The rigid fingertip segment of a prosthetic index finger is split along its middle plane, so that a soft pad and a spring can be shut inside. Design the left half. Positions are from its hinge axis.

- Hinge: a 4 mm sleeve between steel plates 10.6 mm apart.
- A 2 mm link pin, with grooves whose raised lips bite into the left half, lies 6.2 mm to the palm side and 3.9 mm up. It must be held fast; a 1.5 mm link turns on it in the middle plane and pulls with 270 N.
- A coil spring round the hinge is 5.6 mm long and 7.7 mm inside when tightest.
- The tip bends 31 degrees toward the palm from a point 4 mm to the palm side and 26.5 mm up. The pad's T-shaped key, 4.2 mm wide, must be trapped there.
- 32 N on the pad, 44 N sideways.
- The halves must register and come apart for a new pad.
- 500 a year.

A split on the middle plane suits both the trapped parts and the mould, which parts on the same face. Glass-filled nylon is stiff enough for the thin ear at the hinge.

That ear runs from 2.9 to 4.6 mm off the middle plane, so the two halves leave 5.8 mm for the 5.6 mm spring. A hub of 7.2 mm inside the ear carries the coil. Outside, a boss reaches to 5.15 mm, close to the plate.

At the link pin another boss comes in to 0.9 mm, which leaves the link 0.15 mm a side. The pin then bears on 3.7 mm in each half: 135 / (2 x 3.7) = 18 MPa. Its seat is reamed to the pin's own 2 mm, in one pass with the other half's while the two are screwed together, and the lips of the pin's grooves hold it fast in this half.

The middle is cored out by a tapered pocket 4.3 mm deep, to keep the walls even. Three counterbored holes take small screws from this side. Round the first and last are recesses for rings on the other half; one is a short slot, so that the spacing needn't be exact.

The part in CadQuery (millimetres):

```python
"""Index finger left half."""

import math
import cadquery as cq

CROOK, BEND = (-4, 26.5), 31  # (y, z) of the fixed bend, from the middle joint
SLEEVE_D = 4
PIN_D = 2
TIP_PIN = (-6.2, 3.9)
BOSS_W = 10.3
LINK_T = 1.5
LINK_EYE = 2.3
EAR_IN, EAR_OUT, EAR_R, LUG_R, EAR_SLOT_TOP, EAR_SLOT_BACK, EAR_HUB = 2.9, 4.6, 4.2, 2.9, 7.4, 5, 6
PAD_PLANE, PAD_START = -2.1, (3.4, 7.5)
TIP_ROWS = ((4.5, -5.9, 5.7, 6.2), (12, -5.8, 5, 6.2), (17, -5.3, 4.5, 5.8))  # along, palm side, back, half width
TIP_END = 24
PAD_KEY = (9, 16.5, 1.1, 2.1)  # from, to, half neck, half bead
SMALL_SCREW_SEAT = 1.6
DOWEL_RING, RING_SLOT = (2.6, 0.5), 0.3  # round a screw, it locates one half on the other
COIL_HUB = 7.2


def turned(point, degrees):
    c, s = math.cos(math.radians(degrees)), math.sin(math.radians(degrees))
    return point[0] * c - point[1] * s, point[0] * s + point[1] * c


def plus(a, b):
    return a[0] + b[0], a[1] + b[1]


def outline(work, *corners):
    """Draw a closed wire through corners (u, v) or (u, v, radius)."""
    for k, corner in enumerate(corners):
        before, here, after = (cq.Vector(*c[:2]) for c in (corners[k - 1], corner, corners[(k + 1) % len(corners)]))
        go = work.lineTo if k else work.moveTo
        if len(corner) < 3:
            work = go(here.x, here.y)
            continue
        a, b = (before - here).normalized(), (after - here).normalized()
        half = math.acos(a.dot(b)) / 2
        first, last = (here + way * (corner[2] / math.tan(half)) for way in (a, b))
        middle = here + (a + b).normalized() * (corner[2] / math.sin(half) - corner[2])
        work = go(first.x, first.y).threePointArc((middle.x, middle.y), (last.x, last.y))
    return work.close()


def belt(work, *wheels):
    """Draw a closed wire that runs counter-clockwise round circles (u, v, radius)."""

    def rim(wheel, way):
        return wheel[0] + wheel[2] * math.cos(way), wheel[1] + wheel[2] * math.sin(way)

    runs = [
        math.atan2(b[1] - a[1], b[0] - a[0]) - math.acos((a[2] - b[2]) / math.dist(a[:2], b[:2]))
        for a, b in zip(wheels, wheels[1:] + wheels[:1])
    ]
    for k, wheel in enumerate(wheels):
        sweep = (runs[k] - runs[k - 1]) % math.tau
        go = work.lineTo if k else work.moveTo
        work = go(*rim(wheel, runs[k - 1])).threePointArc(rim(wheel, runs[k - 1] + sweep / 2), rim(wheel, runs[k]))
    return work.close()


def across(at, d, x0=-30, x1=30):
    """A rod along x through (y, z)."""
    return cq.Workplane("YZ", origin=(x0, *at)).circle(d / 2).extrude(x1 - x0)


def eased(rows, count, pace):
    """Rows at even steps on curves through the given ones that never overshoot; pace gives the step between two rows."""
    steps = [pace(a, b) for a, b in zip(rows, rows[1:])]
    rates = [[(v - u) / h for u, v in zip(a, b)] for a, b, h in zip(rows, rows[1:], steps)]
    slopes = [rates[0], *([2 * p * q / (p + q) if p * q > 0 else 0 for p, q in zip(a, b)] for a, b in zip(rates, rates[1:])), rates[-1]]
    marks, out = [sum(steps[:k]) for k in range(len(steps) + 1)], []
    for i in range(count):
        s = i * marks[-1] / (count - 1)
        k = min(sum(mark <= s for mark in marks), len(steps)) - 1
        t, h = (s - marks[k]) / steps[k], steps[k]
        out.append([
            (1 + 2 * t) * (1 - t) ** 2 * a + t * (1 - t) ** 2 * h * p + t * t * (3 - 2 * t) * b + t * t * (t - 1) * h * q
            for a, b, p, q in zip(rows[k], rows[k + 1], slopes[k], slopes[k + 1])
        ])
    return out


def hoop(points):
    return cq.Wire.assembleEdges([cq.Edge.makeSpline(points, periodic=True, parameters=list(range(len(points) + 1)))])


def oval(inner, outer, half, full=2.4, count=16):
    """Points round a section that stands on the line from inner to outer (y, z); full: 2 is an ellipse, more is squarer."""
    a, b = cq.Vector(0, *inner), cq.Vector(0, *outer)
    deep, way = (b - a).Length / 2, (b - a).normalized()
    rays = [(math.cos(k * math.tau / count), math.sin(k * math.tau / count)) for k in range(count)]
    return [
        (a + b) * 0.5 + (cq.Vector(half * c, 0, 0) + way * (deep * s)) * (1 / (abs(c) ** full + abs(s) ** full) ** (1 / full))
        for c, s in rays
    ]


def limb(rows, count, full=2.4):
    """A smooth body through rows (inner y, z, outer y, z, half width)."""
    pace = lambda a, b: math.hypot(math.dist((a[0] + a[2], a[1] + a[3]), (b[0] + b[2], b[1] + b[3])) / 2, b[4] - a[4])
    return cq.Solid.makeLoft([hoop(oval(r[:2], r[2:4], r[4], full)) for r in eased(rows, count, pace)])


def domed(row, end, drift=0):
    """Rows (along, y0, y1, half width) that round the row off until end; the crown moves by drift in y."""
    z, y0, y1, half = row
    rows = []
    for f in (0.92, 0.75, 0.5, 0.16):
        rise = math.sqrt(1 - f * f)
        middle = (y0 + y1) / 2 + drift * rise
        rows.append((z + (end - z) * rise, middle + (y0 - y1) / 2 * f, middle + (y1 - y0) / 2 * f, half * f))
    return rows


def level(rows):
    return [(y0, z, y1, z, half) for z, y0, y1, half in rows]


def on_tip(point):
    return plus(CROOK, turned(point, BEND))


def to_tip(body):
    return body.rotate((0, 0, 0), (1, 0, 0), BEND).translate((0, *CROOK))


def tip_rows():
    return [*TIP_ROWS, *domed(TIP_ROWS[-1], TIP_END, 0.3)]


def distal_body():
    (y, z), bent = CROOK, lambda y: plus(CROOK, turned((y, 0), BEND / 2))
    rows = level(((-3, -7.4, 7.2, 7.1), (6, -7.8, 7, 7.1), (z - 5, y * 0.7 - 6.6, y * 0.7 + 7.2, 6.8)))
    rows += [(*bent(-5.5), *bent(7.6), 6.4)]
    rows += [(*on_tip((y0, s)), *on_tip((y1, s)), half) for s, y0, y1, half in tip_rows()]
    return limb(rows, 24, 2.6)


def pad_room():
    """What the pad takes of a fingertip."""
    points = [(PAD_PLANE, PAD_START[1]), (PAD_PLANE, TIP_END + 3), (-12, TIP_END + 3), (-12, PAD_START[0] - 3), (-6, PAD_START[0])]
    return cq.Workplane("YZ").polyline(points).close().extrude(12, both=True)


def pad_key(grow=0):
    start, end, neck, bead = PAD_KEY
    y = PAD_PLANE
    section = [
        (-neck - grow, y - 0.5),
        (neck + grow, y - 0.5),
        (neck + grow, y + 1.2 - grow),
        (bead + grow, y + 1.2 - grow),
        (bead + grow, y + 2.6 + grow),
    ]
    section += [(-u, v) for u, v in section[:1:-1]]
    return cq.Workplane("XY", origin=(0, 0, start - grow)).polyline(section).close().extrude(end - start + 2 * grow)


def small_screw_hole(at, seat=SMALL_SCREW_SEAT):
    """Counterbore and clearance for a 1.4 thread-forming screw."""
    profile = [(1, 0), (1, 0.8), (-seat, 0.8), (-seat, 1.45), (-14, 1.6), (-14, 0)]
    return cq.Workplane("XY").polyline(profile).close().revolve(360, (0, 0, 0), (1, 0, 0)).translate((0, *at))


screws = [(3, 9.6), on_tip((3, 4)), on_tip((1.5, 20))]

half = cq.Workplane(obj=distal_body())
half = half.intersect(cq.Workplane("XY").box(10, 60, 80, centered=False).translate((-10, -40, -10)), clean=False)
half = half.cut(to_tip(pad_room()), clean=False).cut(to_tip(pad_key(0.03)), clean=False)

# the shoulder that clears the proximal segment, scooped on the palm side
scoop = outline(
    cq.Workplane("YZ", origin=(-12, 0, 0)),
    (-12, -6), (10, -6), (10, 1), (5.2, 1), (4.2, 5.2, 3.5), (-2.2, 5.2, 3), (-6.6, 9, 2), (-9.6, 17.5), (-12, 17.5),
).extrude(12 - EAR_OUT)
shoulder = (
    cq.Workplane("YZ")
    .polyline([(-12, -6), (10, -6), (10, -0.5), (3, -0.5), (-5, 7), (-7, 9), (-9.6, 17.5), (-12, 17.5)])
    .close()
    .extrude(12, both=True)
)
half = half.cut(scoop, clean=False).cut(shoulder, clean=False)

# ear and lug, with the bosses that set their play and the hub that carries the return spring
ear = belt(
    cq.Workplane("YZ", origin=(-EAR_OUT, 0, 0)), (0, 0, EAR_R), (0, 6, EAR_R), (*TIP_PIN, LUG_R)
).extrude(EAR_OUT - EAR_IN)
# the room between the distal segment's ears, for the coupling link and the return spring
ear_slot = (
    cq.Workplane("YZ", origin=(-EAR_IN, 0, 0))
    .polyline([(-14, -6), (3.2, -6), (EAR_SLOT_BACK, -1), (EAR_SLOT_BACK, EAR_SLOT_TOP), (-14, EAR_SLOT_TOP)])
    .close()
    .extrude(EAR_IN + 1)
)
half = (
    half.union(ear, clean=False)
    .cut(ear_slot, clean=False)
    .union(across((0, 0), COIL_HUB, -EAR_IN, 0), clean=False)
    .union(across((0, 0), EAR_HUB, -BOSS_W / 2, -EAR_OUT), clean=False)
    .union(across(TIP_PIN, 2 * LINK_EYE, -EAR_IN, -LINK_T / 2 - 0.15), clean=False)
    .cut(across((0, 0), SLEEVE_D + 0.2), clean=False)
    .cut(across(TIP_PIN, PIN_D), clean=False)
)

# the pocket that cores the middle segment out
y, z = CROOK
distal_pocket = outline(
    cq.Workplane("YZ"),
    (-4.6, 11, 1), (-0.2, 11, 1), (0.6, 13, 1), (3.2, 13, 0.8), (y + 4, z, 1), (y - 3, z - 0.5, 1),
).extrude(-4.3, taper=3)
half = half.cut(distal_pocket, clean=False)

# recesses for the dowel rings of the right half; the second recess is a short slot toward the first
d, high = DOWEL_RING
near, far = screws[0], screws[2]
ring_slot = (
    cq.Workplane("YZ", origin=(-high - 0.1, *far))
    .slot2D(RING_SLOT + d + 0.06, d + 0.06, math.degrees(math.atan2(far[1] - near[1], far[0] - near[0])))
    .extrude(high + 1.1)
)
half = half.cut(across(near, d + 0.06, -high - 0.1, 1), clean=False).cut(ring_slot, clean=False)

for at in screws:
    half = half.cut(small_screw_hole(at), clean=False)

result = half
```
